We need 800 plain bearings a year, for a 13.95 mm stainless shaft that rocks 28.5° about once a minute. Each sits in an aluminium wall, in room air, right beside the O-ring that keeps air out of a vacuum chamber.

Measured outward from the seat on the wall's inner face:
- The housing bore is 18 mm H7. The bearing's outer end, at 20.8 mm, is also the inner wall of the O-ring's room.
- The seat is a spot face of 21 mm diameter.
- A thrust washer, 14 x 20 x 1 mm, runs on the bearing's inner face, 1.5 mm inward of the seat. Washer and crank stay within 0.4 mm of it.

The radial load is up to 690 N, at 15 to 80 °C. No oil may reach the O-ring. It goes in from the inner side.

Oil-filled bronze would bleed onto the vacuum seal, so this bearing is PEEK, which runs dry and stands 80 °C. The load is modest: 690 N over 14 x 22.3 mm is 2.2 MPa.

It is turned, with bore and flange face cut in one chucking so that the thrust face runs true. The body is 18.08 mm, a press fit in the 18 mm bore. Pressing closes the bore by about as much, so I make it 14.08 mm to end near 14.00 mm, 0.05 mm over the shaft. A 0.4 mm chamfer on the outer end starts it straight.

The 20 x 1.5 mm flange gives the washer its track and fixes how deep the body goes, so the O-ring's room keeps its length. Should the press fit relax with heat, the flange still stops the bearing moving outward, and the washer and crank stop it moving inward.

CAD program (build123d, mm):

```python
"""Shaft bearing. Z = 0 is the seat and +Z points inward, so the body runs outward to Z = -20.8.
Names ending in _X are distances from the middle between the two bearings."""

from build123d import *

CHAMFER = 0.4
BASE_W = 115
POCKET_W = 51.6
SHAFT_D = 14
SEAL_BORE, SEAL_ROOM = 18, 3.6  # for one greased O-ring ISO 3601 14 x 2.65 a side, squeezed 24%
BEARING_X = POCKET_W / 2 + 0.5
BEARING_FLANGE_D, BEARING_FLANGE_T, BEARING_PRESS = 20, 1.5, 0.08
BEARING_BORE = SHAFT_D + BEARING_PRESS  # closes to size when pressed in
GLAND_T = 1.5
GLAND_NOSE_L = 2.5
GLAND_END_PLAY = 0.3
RETAINER_X = BASE_W / 2 - 1.5
RETAINER_T = 1
GLAND_X = RETAINER_X - RETAINER_T - GLAND_END_PLAY - GLAND_T
SEAL_X = GLAND_X - GLAND_NOSE_L - SEAL_ROOM / 2
BEARING_L = SEAL_X - SEAL_ROOM / 2 - BEARING_X
UP, DOWN = (Align.CENTER, Align.CENTER, Align.MIN), (Align.CENTER, Align.CENTER, Align.MAX)


def rim(part, end):
    """The outer edge at the lower (0) or upper (-1) end of a round piece."""
    return part.faces().sort_by(Axis.Z)[end].outer_wire().edges()


with BuildPart() as bearing:
    Cylinder((SEAL_BORE + BEARING_PRESS) / 2, BEARING_L, align=DOWN)
    chamfer(rim(bearing, 0), CHAMFER)
    Cylinder(BEARING_FLANGE_D / 2, BEARING_FLANGE_T, align=UP)
    Hole(BEARING_BORE / 2)

result = bearing.part
```
